Top half of a toy quadcopter's body, 100,000 a year. Datum: centre of the craft, z = 0 at the seam, nose toward −y.
- Meets a lower half 62 mm wide, from y −76 to 76, with four arms on the diagonals.
- Sockets of 4.0 mm bore on each arm: at 57 mm (front) or 47 mm (rear), floor z −3.2, and at 85 mm, floor z −1.4. Two holes at x ±31, y 10.5. All take 1.7 mm screws from below.
- Separate pod covers, 0.8 mm thick, start 89.65 mm out; each has a 5 mm boss at 99.95 mm. The arm must stay stiff across this seam under 0.57 N of lift at 124 mm.
- Holds down lamp lenses at 73 mm, flange tops at z −2.1.
- The lower half's +x flank has a slot 4.5 mm long at y −8, open at the seam, for a switch lever whose top is at z −5.95. This part closes the slot down to z −5.6; the switch's knob slides outside, from x 29.5.
- A canopy covers nose and back. Its 3.6 mm bosses end at z 32.9 (y −22) and 29.4 (y 23.5); its nose hooks on. In the nose sits an eye with a lamp, 15.6 mm wide from y −63 to −41, that reaches down through the back.
- Carries a tail fin, top below z 50.
- Light, and survives parcel drops.

Weight and knocks decide the material: PP, injection moulded with 0.8 mm walls, is light and springs back.

The lift bends each arm by 0.57 x (124 − 89.5) = 20 N mm at the pod cover's seam. A tongue 9.4 mm wide therefore steps down under the cover and runs on to 104.5 mm, with a 5.4 mm hole round the cover's boss. Blends of 3.5 mm spread the load where the arms meet the hull.

Bosses 3.6 mm across reach down into the lower half's sockets, so they locate the shells as well as take the screws. Two thin posts an arm press on the ends of each lens.

Cups in the back receive the canopy's bosses. Under the canopy's nose the shell is cut open, which makes room for the eye and saves weight, and the sill left at z 5 gives the hook its hold. The fin is hollow to about 3 mm below its tip. The sprue stands where the canopy hides it and is drilled out at 3.5 mm.

The part in FreeCAD (millimetres):

```python
"""Upper shell."""

import math
import FreeCAD as App
import Part
from FreeCAD import Vector

ROTOR_XY = 88
ARM_R = ROTOR_XY * math.sqrt(2)
ARM_ANGLES = (315, 225, 135, 45)
WALL = 0.8
DRAFT = 0.6
PLAY, SLIP = 0.1, 0.4  # a close gap, and the play across a pilot that meets its hole in another moulding
LEAD_IN = 0.3  # a pilot's chamfer unless another is given; the screw bosses here get 0.5
SPRUE_HOLE = 3.5
BACK_SPRUE_Y = 0
HULL_RIM = ((0, -76), (9, -73.5), (18, -66), (26, -55), (30.5, -40), (31, -25), (29.5, -9), (27.5, 8), (27, 25), (24.5, 42), (18, 54), (9, 60), (0, 61))
BACK = (37.5, -20, 0.7, 87)
RIM_LATITUDE = 4
TAIL_RIM = ((0, 40), (3, 42.5), (5.2, 49), (6, 58), (5.2, 67), (3, 73.5), (0, 76))
TAIL_TOP = (7, 58, 0.8, 70)
FIN_ROWS = ((-2, 40, 71, 4.4), (5, 41, 70.8, 4.25), (12, 42, 70.5, 4.1), (24, 47, 69.5, 3.7), (34, 54, 68.5, 3.1), (40, 59, 67, 2.4), (42.5, 62, 65.5, 1.4))  # z, front, back, half width
FIN_BLEND = 2
EAR_OUT = 33.5
EAR_X = 31
EAR_Y = 10.5
EAR_W = 11
EAR_L = 9.5
EAR_UP = 5
CANOPY_WINDOW = ((5.5, -35), (8.3, -42), (11.8, -53), (15.8, -62), (20, -69), (20, -85))
CANOPY_SILL = 5
CANOPY_SCREW_YS, CANOPY_BOSS_L = (-22, 23.5), 4.6
ARM_ROOT, ARM_TIP = (15, 12.4, 7.6), (114, 8.7, 5.4)  # place, half width, height
ARM_ARCH = ((1, 0), (0.93, 0.38), (0.68, 0.74), (0.3, 0.95), (0, 1))
SPINE_W, SPINE_H = 4.4, 0.5
ARM_SEAM = 89.5
ROOT_BLEND = 3.5
TONGUE_W, TONGUE_END = 9.4, 104.5
ARM_DEPTH = 4
ARM_DRAFT = 4
ARM_SCREW_R = 85
LENS_R = 73
LENS_L = 11
LENS_T = 1.1
FLOOR = WALL - ARM_DEPTH
PILOT_D = 1.3
CLEAR_D = 2.1
HEAD_DEPTH = 1.6
BOSS_D = 3.6
SOCKET_D = 5.5
SHOULDER_D = 5
HEAD_SEAT = HEAD_DEPTH - ARM_DEPTH
BOSS_SEAT = HEAD_SEAT + 1
POD_SCREW_XS = (12.4, -24.5)
LEG_RS = (57, 57, 47, 47)
BOARD_Z = -4.5
SWITCH_Y = -8
SWITCH_SIZE = (4.4, 8.6, 4.4)
SWITCH_TRAVEL = 2
LEVER_W = 1.5
LEVER_Z = BOARD_Z - SWITCH_SIZE[2] / 2
SLOT_L, SLOT_H = LEVER_W + SWITCH_TRAVEL + 1, LEVER_W + 0.7
KNOB_X = 29.5


def sin(angle):
    return math.sin(math.radians(angle))


def cos(angle):
    return math.cos(math.radians(angle))


def tan(angle):
    return math.tan(math.radians(angle))


def on_arm(shape, k, r=0):
    """A copy of a shape on arm k, with x pointing outward."""
    return shape.translated(Vector(r, 0, 0)).rotated(Vector(0, 0, 0), Vector(0, 0, 1), ARM_ANGLES[k])


def on_arms(shape, r=0):
    return [on_arm(shape, k, r) for k in range(4)]


def both_sides(half):
    """A closed outline from its half at +x."""
    return [*half, *((-x, y) for x, y in half[::-1] if x)]


def polygon(points):
    """A closed wire through points."""
    return Part.makePolygon(points + points[:1])


def post(d, tip, root, draft=DRAFT):
    """A round along z, d across at its tip, that widens by the draft toward its root."""
    length = abs(root - tip)
    return Part.makeCone(d / 2, d / 2 + length * tan(draft), length, Vector(0, 0, tip), Vector(0, 0, root - tip))


def rod(d, z0, z1):
    return Part.makeCylinder(d / 2, z1 - z0, Vector(0, 0, z0))


def pilot(d, tip, root, lead_in=LEAD_IN):
    """A post with a chamfer at its tip."""
    pin = post(d, tip, root)
    return pin.makeChamfer(lead_in, [e for e in pin.Edges if abs(e.CenterOfMass.z - tip) < 0.01])


def block(width, y0, y1, tip, root, draft=DRAFT):
    """A block about x = 0 that has these sizes at its tip and widens by the draft toward its root."""
    rims = [polygon([Vector(x, y, z) for x, y in both_sides([(width / 2 + g, y0 - g), (width / 2 + g, y1 + g)])])
            for z, g in ((tip, 0), (root, abs(root - tip) * tan(draft)))]
    return Part.makeLoft(rims, True, True)


def loop(points, z):
    curve = Part.BSplineCurve()
    curve.interpolate(Points=[Vector(x, y, z) for x, y in points], PeriodicFlag=True,
                      Parameters=[float(k) for k in range(len(points) + 1)])
    return Part.Wire([curve.toShape()])


def grown(outline, grow):
    """An anticlockwise outline, moved outward."""
    points = [Vector(x, y, 0) for x, y in outline]
    normals = [(b - a).normalize().cross(Vector(0, 0, 1)) for a, b in zip(points[-1:] + points, points[1:] + points[:1])]
    return [((p + n * grow).x, (p + n * grow).y) for p, n in zip(points, normals)]


def dome(rim, shape, grow=0):
    """A dome on a rim at the seam, lofted through ever smaller copies of the rim. It runs a little past the seam."""
    height, top_y, fullness, last = shape
    outline, rings = grown(both_sides(rim), grow), []
    for k in range(-1, 12):
        latitude = RIM_LATITUDE + (last - RIM_LATITUDE) * k / 11
        rise = (sin(latitude) - sin(RIM_LATITUDE)) / (sin(last) - sin(RIM_LATITUDE))
        size = (cos(latitude) / cos(RIM_LATITUDE)) ** fullness
        rings.append(loop([(x * size, top_y + (y - top_y) * size) for x, y in outline], (height + grow) * rise))
    return Part.makeLoft(rings, True, False, False, 8)


def back(grow=0):
    return dome(HULL_RIM, BACK, grow)


def back_height(y):
    """Height of the back along the middle line."""
    height, top_y, fullness, last = BACK
    size = (y - top_y) / (HULL_RIM[-1 if y > top_y else 0][1] - top_y)
    latitude = min(math.degrees(math.acos(cos(RIM_LATITUDE) * size ** (1 / fullness))), last)
    return height * (sin(latitude) - sin(RIM_LATITUDE)) / (sin(last) - sin(RIM_LATITUDE))


def fin(grow=0):
    """The tail fin; its hollow stops short of the tip."""
    rings = []
    for z, front, rear, half in FIN_ROWS[:-1] if grow else FIN_ROWS:
        outline = ((0, -1), (0.75, -0.93), (0.98, -0.6), (1, 0), (0.93, 0.6), (0.65, 0.93), (0, 1))
        rings.append(loop([(u * (half + grow), (front + rear) / 2 + v * ((rear - front) / 2 + 1.2 * grow)) for u, v in both_sides(outline)], z + grow))
    return Part.makeLoft(rings, True, False, False, 8)


def arm_size(r):
    """Half width and height of an arm."""
    share = (r - ARM_ROOT[0]) / (ARM_TIP[0] - ARM_ROOT[0])
    return [a + (b - a) * share for a, b in zip(ARM_ROOT[1:], ARM_TIP[1:])]


def arm_top(start, end, grow=0):
    """The arched top of an arm along +x. It runs a little past the seam."""
    arches = []
    for r in (start, end):
        half, height = (size + grow for size in arm_size(r))
        points = [Vector(r, y, z) for y, z in both_sides([(half + 0.1, -2), *((u * half, v * height) for u, v in ARM_ARCH)])]
        arch = Part.BSplineCurve()
        arch.interpolate(Points=points, Parameters=[0.0, 2.0, 4.4, 7.8, 11.8, 14.8, 17.8, 21.8, 25.2, 27.6, 29.6])
        arches.append(Part.Wire([arch.toShape(), Part.makeLine(points[-1], points[0])]))
    return Part.makeLoft(arches, True, True)


def arm_spine(start, end, grow=0):
    """The flat rib along the top of an arm; with a negative grow, the groove under it."""
    profile = both_sides([(SPINE_W / 2 + 1 + 0.6 * grow, grow - 0.7), (SPINE_W / 2 + 0.6 * grow, SPINE_H + grow)])
    return Part.makeLoft([polygon([Vector(r, y, arm_size(r)[1] + z) for y, z in profile]) for r in (start, end)], True, True)


def rounded_rectangle(width, length, r, z):
    x, y = width / 2 - r, length / 2 - r
    arcs = [Part.makeCircle(r, Vector(cx, cy, z), Vector(0, 0, 1), angle, angle + 90)
            for cx, cy, angle in ((x, y, 0), (-x, y, 90), (-x, -y, 180), (x, -y, 270))]
    edges = []
    for arc, following in zip(arcs, arcs[1:] + arcs[:1]):
        edges += [arc, Part.makeLine(arc.Vertexes[-1].Point, following.Vertexes[0].Point)]
    return Part.Wire(edges)


def tray(width, length, corner_r, height, edge_r, grow):
    """A drafted pad at the seam, with a rounded edge."""
    top = height + grow
    rims = [rounded_rectangle(width + 2 * g, length + 2 * g, corner_r + g, z)
            for z, g in ((0, grow), (top, grow - top * tan(ARM_DRAFT)))]
    pad = Part.makeLoft(rims, True, True)
    return pad.makeFillet(edge_r + grow, [e for e in pad.Edges if e.CenterOfMass.z > top - 0.01])


def above(shape, z):
    """The part of a shape above a height."""
    return shape.common(Part.makeBox(300, 300, 100, Vector(-150, -150, z)))


def spline_faces(body):
    return [face for face in body.Faces if isinstance(face.Surface, Part.BSplineSurface)]


def arm_roots(body):
    """The edges along which the arms meet the hull."""
    hull = max(spline_faces(body), key=lambda face: face.Area)
    boxes = [(edge, edge.BoundBox.Center) for edge in hull.Edges]
    return [edge for edge, center in boxes if abs(center.x) > 5 and 0.2 < center.z < 9]


def fin_root(body):
    """The edges along which the fin meets the back."""
    hull = max(spline_faces(body), key=lambda face: face.Area)
    blade = max(spline_faces(body), key=lambda face: face.CenterOfMass.y)
    return [edge for edge in blade.Edges if any(edge.isSame(other) for other in hull.Edges)]


def ears(height, grow=0):
    """The screw ears on both flanks."""
    ear = tray(EAR_W, EAR_L, 2, height, 1.1, grow)
    return [ear.translated(Vector(side * (EAR_OUT - EAR_W / 2), EAR_Y, 0)) for side in (1, -1)]


def upper_body(grow=0):
    """Back, tail, fin and arms as one solid; with a negative grow, the room in them."""
    body = back(grow).fuse(on_arms(arm_top(ARM_ROOT[0], ARM_SEAM + (2 if grow else 0), grow)))
    body = above(body, -1.5)
    body = body.makeFillet(ROOT_BLEND - grow, arm_roots(body))
    body = above(body.fuse(fin(grow)), -1)
    body = body.makeFillet(FIN_BLEND - grow, fin_root(body))
    body = above(body.fuse(dome(TAIL_RIM, TAIL_TOP, grow)), 0)
    return body.fuse(ears(EAR_UP, grow))


def canopy_seats():
    """Where the canopy's bosses stand in the shell: y and height."""
    return [(y, back_height(y) - CANOPY_BOSS_L) for y in CANOPY_SCREW_YS]


def canopy_window():
    """The opening that the canopy's nose covers."""
    points = [Vector(x, y, CANOPY_SILL) for x, y in both_sides(CANOPY_WINDOW)[::-1]]
    normals = [(b - a).normalize().cross(Vector(0, 0, 1)) for a, b in zip(points, points[1:] + points[:1])]
    spread = BACK[0] * tan(DRAFT)
    top = [p + (m + n) * (spread / (1 + m.dot(n))) + Vector(0, 0, BACK[0])
           for p, m, n in zip(points, normals[-1:] + normals[:-1], normals)]
    return Part.makeLoft([polygon(points), polygon(top)], True, True)


def arm_tongue():
    # the arm's roof steps down and runs on under the pod cover, whose boss passes through it; it carries the arm's top across the seam
    step, root = -WALL - PLAY, ARM_SCREW_R + 0.5
    tongue = arm_top(root, ARM_SEAM, -WALL / 2).fuse(arm_top(ARM_SEAM - 1, TONGUE_END + 1, step))
    tongue = tongue.cut(arm_top(root - 1, TONGUE_END + 2, step - WALL))
    plan = Part.makeBox(TONGUE_END - root + 1, TONGUE_W, ARM_ROOT[2], Vector(root - 1, -TONGUE_W / 2, 1))
    plan = plan.makeFillet(3, [e for e in plan.Edges
                               if e.CenterOfMass.x > TONGUE_END - 0.01 and abs(e.CenterOfMass.y) > TONGUE_W / 2 - 0.01])
    plan = plan.cut(rod(SHOULDER_D + SLIP, 0, ARM_ROOT[2] + 2).translated(Vector(ARM_R + POD_SCREW_XS[1], 0, 0)))
    return tongue.common(plan)


room = upper_body(-WALL).fuse(on_arms(arm_spine(ARM_ROOT[0] + 5, ARM_SCREW_R, -WALL)))
for y, z in canopy_seats():  # cups for the canopy's bosses
    room = room.cut(post(SOCKET_D, z - WALL, BACK[0] + 1).translated(Vector(0, y, 0)))

shell = upper_body().fuse(on_arms(arm_spine(ARM_ROOT[0] + 5, ARM_SEAM)))
shell = shell.cut(room)
shell = shell.cut(canopy_window())
shell = shell.fuse(on_arms(arm_tongue()))
shell = shell.cut(rod(SPRUE_HOLE, BACK[0] / 2, BACK[0]).translated(Vector(0, BACK_SPRUE_Y, 0)))
for y, z in canopy_seats():
    for hole in (post(BOSS_D + SLIP, z, BACK[0] + 1), rod(CLEAR_D, z - 2, z + 1)):
        shell = shell.cut(hole.translated(Vector(0, y, 0)))

# screw bosses that enter the lower shell's sockets, and posts that hold the arm lenses down
bosses = [(k, r, arm_size(r)[1], seat) for k in range(4) for r, seat in ((LEG_RS[k], FLOOR), (ARM_SCREW_R, BOSS_SEAT))]
shell = shell.fuse([on_arm(pilot(BOSS_D, seat, top + SPINE_H - WALL / 2, 0.5), k, r) for k, r, top, seat in bosses])
shell = shell.cut([on_arm(post(PILOT_D - PLAY, top + SPINE_H - WALL - PLAY, seat), k, r) for k, r, top, seat in bosses])
for r in (LENS_R - LENS_L / 2 - 0.5, LENS_R + LENS_L / 2 + 0.5):
    shell = shell.fuse(on_arms(post(1.4, FLOOR + LENS_T, arm_size(r)[1] + SPINE_H - WALL / 2), r))
for x in (EAR_X, -EAR_X):
    shell = shell.fuse(post(BOSS_D, 0, EAR_UP - WALL / 2).translated(Vector(x, EAR_Y, 0)))
    shell = shell.cut(rod(PILOT_D, 0, EAR_UP - WALL).translated(Vector(x, EAR_Y, 0)))

# it closes the slot above the switch's lever
shutter_z = LEVER_Z + SLOT_H / 2
shutter = block(WALL, (SLIP - SLOT_L) / 2, (SLOT_L - SLIP) / 2, shutter_z, 0.3)
shutter = shutter.makeChamfer(0.6, [e for e in shutter.Edges
                                    if e.CenterOfMass.z < shutter_z + 0.01 and abs(e.CenterOfMass.y) > 1])
shell = shell.fuse(shutter.translated(Vector(KNOB_X - 0.65, SWITCH_Y, 0)))

result = shell.removeSplitter()
Part.show(result)
```
